The waist reducer of our welding robot is greased through a nipple inside the cast base. We need a removable cover for the opening in front of it, to keep spatter and grinding dust out.

Heights are from the underside of the base. The wall is a drum that narrows upward by 1° a side, with a radius of 203.2 mm at height 34. The opening is 100 wide and 60 high, with its centre at height 85. Four M5 threads stand square to the wall, 19° to each side of the opening's middle, at heights 43 and 127. The wall round them is plain and painted.

The cover carries no load. It comes off at each greasing. We build 300 robots a year, with one cover each.

A cover that carries nothing can be thin, but it has to follow the drum. I cut it from 1.21 mm DC01 sheet, roll it to an inside radius of 203.2 mm, drill it and tumble the edges.

It spans 22° to each side and stands from height 34 to 136. That laps the opening by 21 mm above and below, and leaves about 10 mm of sheet outside the screw lines.

The drum is a slight cone and the sheet a plain cylinder, leaned 1° to lie on it. At the top corners the two radii differ by only 0.13 mm in depth, which the screws pull down, so conical rolling isn't worth its trouble. The four holes are 6 mm for M5 screws, which leaves room for the spread of a rolled piece.

The model, in CadQuery:

```python
"""Base hatch."""

import math
import cadquery as cq

DRAFT = 1
BASE_R = 200
BASE_TOP = 219
THIN = 1.21


def sin(degrees):
    return math.sin(math.radians(degrees))


def cos(degrees):
    return math.cos(math.radians(degrees))


BASE_HATCH_Z, BASE_HATCH_ARC = (34, 136), 22
BASE_HATCH_SCREWS = [(a, z) for a in (-19, 19) for z in (BASE_HATCH_Z[0] + 9, BASE_HATCH_Z[1] - 9)]


def base_r(z):
    """The drum's radius, with its draft."""
    return BASE_R + (BASE_TOP - z) * sin(DRAFT)


BASE_HATCH_R = round(base_r(BASE_HATCH_Z[0]), 2)


def shell(r, t, arc, z0, z1, screws, d):
    """A rolled sheet over so many degrees to each side of +x."""
    outer = r + t
    piece = (
        cq.Workplane("XY", origin=(0, 0, z0))
        .moveTo(r * cos(arc), -r * sin(arc))
        .threePointArc((r, 0), (r * cos(arc), r * sin(arc)))
        .lineTo(outer * cos(arc), outer * sin(arc))
        .threePointArc((outer, 0), (outer * cos(arc), -outer * sin(arc)))
        .close()
        .extrude(z1 - z0)
    )
    for a, z in screws:
        radial = cq.Plane(origin=(0, 0, z), xDir=(-sin(a), cos(a), 0), normal=(cos(a), sin(a), 0))
        piece = piece.cut(cq.Workplane(radial).circle(d / 2).extrude(outer + 1))
    return piece


result = shell(BASE_HATCH_R, THIN, BASE_HATCH_ARC, *BASE_HATCH_Z, BASE_HATCH_SCREWS, 6)
```
